- Purpose: hold two end switches beside a vertical lift, and prop the frame member above.
- Datum: the lift's axis, at the top of the cart's steel floor plate.
- The post stands on the floor plate. The underside of the frame member above is at 495 mm; that member's centre line is 80 mm from the axis. Both joints are permanent.
- Switches: threaded barrels M12 × 1, 55 mm long, one nut each. They lie level and point at the axis, at heights of 127 and 377 mm. Their faces stand 46.2 mm from the axis, adjustable by a few millimetres.
- The member above presses down with up to 2.2 kN.
- The lift motor's foot reaches 62 mm from the axis, and may shift 1.5 mm when it is aligned.
- Yearly need: 30.

A prop and a switch bracket are both wanted at the same spot, so one piece of tube does both. I take 30 × 30 × 3 mm square tube in S235, sawn to 495 mm and welded to the floor plate and the member above. In compression, 2.2 kN on the 240 mm² left beside a pair of switch holes is 9 MPa.

Centred 80 mm from the axis, the tube's near face is at 65 mm. That leaves 3 mm to the motor's foot, or 1.5 mm after alignment. A 3 mm fillet weld on that face would fill the gap, so at the floor plate only the other three sides are welded, and the near face stays bare. Their flats, 24 mm each, give 150 mm² of weld throat: 15 MPa, even if the welds alone carried the 2.2 kN.

Each switch passes both walls through a pair of 12 mm holes, at 127 and 377 mm. The holes are threaded for the barrel, both in one pass and with a tap whose thread is longer than the space between the walls; otherwise the two threads could be out of step, and the barrel would jam at the second. Two walls 24 mm apart keep the switch square to its target, where a single 3 mm wall would let it tilt. Turning the barrel sets the gap, and the nut locks it. The holes are made in a jig before welding, so the distance between the switches does not depend on the frame.

The model, in CadQuery:

```python
"""Switch post. It stands on z = 0, the top of the floor plate, with its own centre line on z; the lift's axis is at x = 80."""

import cadquery as cq


class FLOOR:
    z = 122
    thick = 8


class TUBE:
    side = 30
    wall = 3
    radius = 3


class FRAME:
    top = 655


class LIFT:
    down = 80
    up = 170


class YOKE:
    top = 349


FLOOR_TOP = FLOOR.z + FLOOR.thick
POST_LENGTH = FRAME.top - TUBE.side - FLOOR_TOP
SWITCH_Z = (YOKE.top - LIFT.down - 12, YOKE.top + LIFT.up - 12)


def frame_tube(length):
    """Square tube along z."""
    inside = TUBE.side - 2 * TUBE.wall
    return (
        cq.Workplane("XY")
        .rect(TUBE.side, TUBE.side)
        .extrude(length)
        .edges("|Z")
        .fillet(TUBE.radius)
        .cut(cq.Workplane("XY").rect(inside, inside).extrude(length))
    )


def make_switch_post():
    holes = (
        cq.Workplane("YZ")
        .pushPoints([(0, z - FLOOR_TOP) for z in SWITCH_Z])
        .circle(12 / 2)
        .extrude(TUBE.side, both=True)
    )
    return frame_tube(POST_LENGTH).cut(holes)


result = make_switch_post()
```
